- Job: hold the rear bearing of a hand-turned 6 mm shaft behind a dial's faceplate.
- Datum: the shaft's axis, and the faceplate's rear face.
- At the faceplate: an M9 threaded bushing comes through on the axis and ends 4.4 mm behind the face. Its nut, 2.5 mm thick, clamps this part.
- Rear bearing: for a 5.96 mm journal, put in from the rear. The bearing's front face must stand 23.5 to 24.5 mm behind the datum face; a graded washer takes up the difference.
- Between them: a gear 12.3 mm across on the shaft. Its mate, as wide, comes down from above on an axis 11 mm behind the face. A key must reach the gears' set screws.
- The coupling needs the shaft free from 29 mm back.
- Room: 20 mm below the axis, 19 to each side.
- Load: a share of 100 N on the crank, 34.5 mm ahead of the face.
- Quantity: 1,000 a year.

One strip of 1.5 mm aluminium 5052, laser-cut and bent twice, makes a U with both bearing places in it. A milled block would do the same with far more cutting.

The web runs 18 mm below the axis at its inner face. Top and sides stay open for the second gear and the key. The strip is 26 mm wide, with an inside bend radius of 1.5.

At 25.5 mm deep, the rear leg's inner face stands at 24 mm, the middle of the washer's range. The front hole is 9.2 mm, loose on the M9 thread. The rear hole is 6 mm, which gives the journal 0.04. Both are made after bending, in line, because bends are not that exact.

An outside countersink, 7 mm across, leads the shaft in and leaves a 1 mm bearing land. That land and the thin legs suit light side loads; the 100 N case needs a test.

The part in build123d (millimetres):

```python
"""Bracket. The origin is on the shaft's axis, in the face that lies on the plate."""

from build123d import *

BRACKET_W, BRACKET_DEPTH, BRACKET_T = 26, 25.5, 1.5
BRACKET_ABOVE, BRACKET_BELOW, BRACKET_CORNER = 10, 19.5, 1.5
BEND_R = 1.5  # one thickness, the least that 5052 bears
JOURNAL_SINK_D = 7
BUSH_HOLE_D = 9.2
SHAFT_D = 6
BORE_D = SHAFT_D

with BuildPart() as bracket:
    with BuildSketch(Plane.YZ) as section:
        with Locations((-BRACKET_DEPTH / 2, BRACKET_ABOVE)):
            Rectangle(BRACKET_DEPTH, BRACKET_ABOVE + BRACKET_BELOW, align=(Align.CENTER, Align.MAX))
            Rectangle(BRACKET_DEPTH - 2 * BRACKET_T, BRACKET_ABOVE + BRACKET_BELOW - BRACKET_T, align=(Align.CENTER, Align.MAX), mode=Mode.SUBTRACT)
        fillet(section.vertices().group_by(Axis.Y)[1], BEND_R)
        fillet(section.vertices().group_by(Axis.Y)[0], BEND_R + BRACKET_T)
    extrude(amount=BRACKET_W / 2, both=True)
    chamfer(bracket.edges().filter_by(Axis.Y).group_by(Axis.Z)[-1], BRACKET_CORNER)
    with Locations(Plane.XZ.offset(BRACKET_DEPTH)):
        CounterSinkHole(BORE_D / 2, JOURNAL_SINK_D / 2, depth=2 * BRACKET_T, counter_sink_angle=90)
    with Locations(Plane.XZ):
        Hole(BUSH_HOLE_D / 2, depth=2 * BRACKET_T)

result = bracket.part
```
